Crews must see a drone's lamps at dusk. Each lamp shines through a clear window in the side of a round pod, and the window also carries the lamp's circuit board. Datum: pod axis along y, z looking out through the middle of the window.

- Pod wall: 52 mm inside diameter, 56 outside. Opening 40 x 23 (x by y), corner radius 8, shared by two shells that close over the window.
- Ledges inside the pod begin at y = ±13.
- Board: 30 x 20, front face at z = 10.5, with 2.4 mm holes at (11.5, 6.5) and (-11.5, -6.5) for 2.2 x 6.5 tapping screws. The board is 1.6 thick.
- The outside is to lie flush with the pod, and the window must not be able to fall outward.
- Knocks in transport, sun, 0 to 40 °C.
- 800 a year; only a small, simple mould can be paid for.

Clear, tough and curved, with screw bosses behind: that suits moulded polycarbonate. It must be a UV-stabilised clear grade, as the plain one yellows and grows brittle in the sun. Everything draws along z, so the mould needs no slides.

The window is 39.6 x 22.6 at its root and tapers outward, which leaves a gap of 0.2 to 0.4 mm all round. Its outside follows the pod's 28 mm radius. Behind the wall a lip reaches 0.8 mm past the opening above and below. It takes the glue and stops the window from falling out. Its edges at y = ±12.3 stay 0.7 mm clear of the ledges, which leaves room for a gate mark.

The lip is 1.3 mm thick and the window 3.5 mm.

Two bosses, 4.4 mm across at their ends, reach back to z = 10.5 and set the board's distance. Their 1.8 mm pilots are 5.6 deep; the screw goes in 4.9 mm past the board. Window edges and bosses have about 0.7° of draft.

CAD program (FreeCAD, mm):

```python
"""Lens."""

import math

import FreeCAD as App
import Part
from FreeCAD import Vector

POD_D = 56
POD_BORE = 52
WINDOW_W, WINDOW_H, WINDOW_R = 40, 23, 8
LENS_PLAY, LENS_LIP, LENS_BACK, LENS_EDGE = 0.4, 0.8, 24.5, 15  # the lip's edge, which has the gate, stays 0.7 clear of the pod's ledge
LAMP_Y = 10.5
LAMP_SCREWS, LAMP_BOSS, LAMP_PILOT, LAMP_PILOT_L = [(11.5, 6.5), (-11.5, -6.5)], 4.4, 1.8, 5.6


def barrel(r):
    """A length of the pod's barrel in the lens's frame, where z looks out of the window."""
    return Part.makeCylinder(r, 200, Vector(0, -100, 0), Vector(0, 1, 0))


def rounded_rectangle(w, h, r, z):
    """A centred rectangular wire with round corners, at height z."""
    x, y = w / 2 - r, h / 2 - r
    arcs = []
    for i, (cx, cy) in enumerate([(x, y), (-x, y), (-x, -y), (x, -y)]):
        angles = [math.radians(90 * i + a) for a in (0, 45, 90)]
        arcs.append([Vector(cx + r * math.cos(a), cy + r * math.sin(a), z) for a in angles])
    edges = []
    for i, points in enumerate(arcs):
        edges.append(Part.Arc(*points).toShape())
        edges.append(Part.LineSegment(points[2], arcs[(i + 1) % 4][0]).toShape())
    return Part.Wire(edges)


# behind the pod's wall
lip_h = WINDOW_H + 2 * LENS_LIP
lip = Part.makeBox(POD_BORE, lip_h, LENS_EDGE, Vector(-POD_BORE / 2, -lip_h / 2, LENS_EDGE))
lip = lip.common(barrel((POD_BORE - LENS_PLAY) / 2))

w, h = WINDOW_W - LENS_PLAY, WINDOW_H - LENS_PLAY
inset = LENS_EDGE * math.tan(math.radians(0.7))
lens = Part.makeLoft([
    rounded_rectangle(w, h, WINDOW_R, LENS_EDGE),
    rounded_rectangle(w - 2 * inset, h - 2 * inset, WINDOW_R - inset, 2 * LENS_EDGE),
], True, True)
lens = lens.common(barrel(POD_D / 2))
lens = lens.fuse(lip).removeSplitter()
lens = lens.cut(barrel(LENS_BACK))

bosses = [
    Part.makeCone(LAMP_BOSS / 2, LAMP_BOSS / 2 + 0.15, LENS_BACK - 1.2 - LAMP_Y, Vector(x, y, LAMP_Y))
    for x, y in LAMP_SCREWS
]
lens = lens.multiFuse(bosses).removeSplitter()
pilots = [Part.makeCylinder(LAMP_PILOT / 2, LAMP_PILOT_L, Vector(x, y, LAMP_Y)) for x, y in LAMP_SCREWS]
lens = lens.cut(pilots)

result = lens
Part.show(result)
```
